At the corner of an L-shaped desk, one upright carries the end of the main top and ties in two modesty panels. Measure x from its visitor-side edge and z from its foot, in mm.

- It stands on an 18 thick plinth cap: five 5 x 50 screws from below at x = 70, 183.75, 297.5, 411.25 and 525.
- Main top at z = 657: cam bolts at x = 70 and 525, 8 mm dowels at 102 and 493.
- Main modesty panel butts the inner face at x = 142.5: cam bolts at z = 55 and 602.
- Return modesty panel, 15 thick, laps the inner face from x = 535 to 595: 5 x 25 screws at x = 565, z = 72, 328.5 and 585.
- Cable clip on the inner face: x = 297.5, z = 587.
- Up to 800 N from the top; the outer face is seen.
- Hand tools only.
- 12,000 a year.

Spread along the foot, 800 N gives 800 / (595 x 15) = 0.09 MPa, so strength does not set the thickness. The cams do: their pockets are 12 mm deep, and 15 mm MDF keeps 3 mm behind them. The panel is 595 mm wide, so it backs the whole 60 mm lap of the return modesty panel.

All face holes are on the inner side and blind, which keeps the outer face clean for paint. The lap screws pass through 15 mm of the other panel and bite 10 mm into this one, in pilots 12 mm deep.

The foot is a single row of five pilots, each 33 mm deep, along the middle of the edge. The top edge has two cam holes, each with a dowel hole 32 mm further in. There is also one spare dowel hole in the inner face. The piece is sawn square, bored and painted.

The model, in CadQuery:

```python
"""End panel.

The origin is the middle of the foot, so the brief's x is the model's x + 297.5. The inner face looks toward -y.
MODESTY_X and FRONT_X are measured from the main top's visitor-side edge.
"""

import cadquery as cq

HEIGHT, TOP_T, CAP_T, T = 780, 25, 18, 15
MAIN_W = 750
PLINTH_H = 75
GLIDE_H = 5
FRONT_LEDGE = 25  # a cap stands out beyond its panels
MAIN_D = 595
MODESTY_X, LAP = 272.5, 60  # the main modesty panel's middle; the return one laps the end panel
DECK, UNDER = GLIDE_H + PLINTH_H + CAP_T, HEIGHT - TOP_T
SIDE_H = UNDER - DECK
FRONT_X = MAIN_W - FRONT_LEDGE
GRID = 32
JOINT_IN = 70
DOWEL_D, DOWEL_L, DOWEL_OUT = 8, 30, 10
CAM_D, CAM_DEEP, CAM_IN, BOLT_HOLE = 15, 12, 34, 8  # standard 15 mm cam fitting
CAM_ROWS = (55, SIDE_H - 55)
LAP_ROWS, SPARE_HOLE = (72, SIDE_H / 2, SIDE_H - 72), (128, 72)
PILOT = {3.5: 2.5, 4: 2.8, 4.2: 3, 4.8: 3.5, 5: 3.5}  # drill for each screw size
LONG_SCREW = (5, 50)
LAP_SCREW = (5, 25)
BRACKET_SCREW = (4.2, 13)
FACE_DEEP = 12  # blind holes in the face of a carcass panel


def both(x):
    return -x, x


CAM_XS = both(MAIN_D / 2 - JOINT_IN)
DOWEL_XS = both(MAIN_D / 2 - JOINT_IN - GRID)
END_FEET = [(k * (MAIN_D / 2 - JOINT_IN) / 2, 0) for k in range(-2, 3)]
MODESTY_END_CAMS = [(MODESTY_X - (FRONT_X - MAIN_D / 2), z) for z in CAM_ROWS]
LAP_SEATS = [(MAIN_D / 2 - LAP / 2, z) for z in LAP_ROWS]

top = cq.Workplane("XY", origin=(0, 0, SIDE_H))
foot = cq.Workplane("XY")
face = cq.Workplane("XZ", origin=(0, -T / 2, 0))

panel = cq.Workplane("XY").box(MAIN_D, T, SIDE_H, centered=(True, True, False))

# In the top edge: cam pockets with their bolt holes, and dowel holes
panel = (
    panel.copyWorkplane(top)
    .pushPoints([(x, 0) for x in CAM_XS])
    .hole(BOLT_HOLE, CAM_IN - CAM_D / 3)
    .copyWorkplane(face)
    .pushPoints([(x, SIDE_H - CAM_IN) for x in CAM_XS])
    .hole(CAM_D, CAM_DEEP)
    .copyWorkplane(top)
    .pushPoints([(x, 0) for x in DOWEL_XS])
    .hole(DOWEL_D, DOWEL_L - DOWEL_OUT + 1)
)

# In the foot edge: pilots for long screws
foot_pilot = PILOT[LONG_SCREW[0]]
panel = (
    panel.copyWorkplane(foot)
    .pushPoints(END_FEET)
    .circle(foot_pilot / 2)
    .cutBlind(min(LONG_SCREW[1] - CAP_T + 1, 10 * foot_pilot))
)

# In the face: the spare dowel hole, and pilots for cam bolts, lap screws and the cable clip's screw
panel = (
    panel.copyWorkplane(face)
    .pushPoints([SPARE_HOLE])
    .hole(DOWEL_D, DOWEL_OUT + 1)
    .copyWorkplane(face)
    .pushPoints(MODESTY_END_CAMS)
    .hole(PILOT[LONG_SCREW[0]], FACE_DEEP)
    .copyWorkplane(face)
    .pushPoints(LAP_SEATS)
    .hole(PILOT[LAP_SCREW[0]], FACE_DEEP)
    .copyWorkplane(face)
    .pushPoints([(0, SIDE_H - JOINT_IN)])
    .hole(PILOT[BRACKET_SCREW[0]], FACE_DEEP)
)

result = panel
```
